Inside a sealed column that moves 100 W by boiling and condensing water, something must carry the water back from the wall to the hot floor, even when the column lies level. Measured from that floor, the bore is straight and 22.6 mm across up to 78.2 mm, where it widens and a lid is later brazed in at 820 °C; the lid's middle hangs down to 73.1 mm and a 2.5 mm tube on the axis to 68.1 mm. Vapour needs a free passage at least 18 mm across, nothing may foul the water over the years, and the yearly need is 50,000.

Fine pores must touch both wall and floor, so I line them in one piece with bare copper screen, which brings no foreign metal to the water.

The wire is 0.06 mm at 0.17 mm pitch. Its pores pull with 2 x 0.066 / 0.000085 = 1,550 Pa, about 160 mm of water. Lying level, the column asks for only 23 mm across its bore, so most of the pull is left to drive the flow.

Each ply is two wires thick, 0.12 mm, and five plies make 0.6 mm. The passage stays 21.4 mm wide. The floor has the same thickness, with a 0.5 mm radius in the inner corner.

The lining ends at 74 mm, over 4 mm below the widening, so that molten braze is not drawn into the pores. The strip is wound on a mandrel and five discs of the same screen are laid across its end for the floor. All of it is pushed in together and sintered into one piece against the copper, which needs no filler.

CAD program (OpenSCAD, mm):

```openscad
// Wick.

$fn = 96;

COLUMN_D = 25;
SHELL_WALL = 1.2;
MESH_WIRE = 0.06;
WICK_PLIES = 5;
WICK_L = 74;
WICK_R = 0.5;
BORE_D = COLUMN_D - 2 * SHELL_WALL;
WICK_T = WICK_PLIES * 2 * MESH_WIRE;

ARC_STEPS = 16;

// Half section of the cup, with the inner corner at the floor rounded
module wick_profile() {
    inner_r = BORE_D / 2 - WICK_T;
    polygon(concat(
        [[0, 0], [BORE_D / 2, 0], [BORE_D / 2, WICK_L], [inner_r, WICK_L]],
        [for (i = [0 : ARC_STEPS])
            let (a = -90 * i / ARC_STEPS)
            [inner_r - WICK_R + WICK_R * cos(a), WICK_T + WICK_R + WICK_R * sin(a)]],
        [[0, WICK_T]]
    ));
}

// One porous lining: it draws the water back along the wall to the floor, where it boils
module wick() {
    rotate_extrude() wick_profile();
}

wick();
```
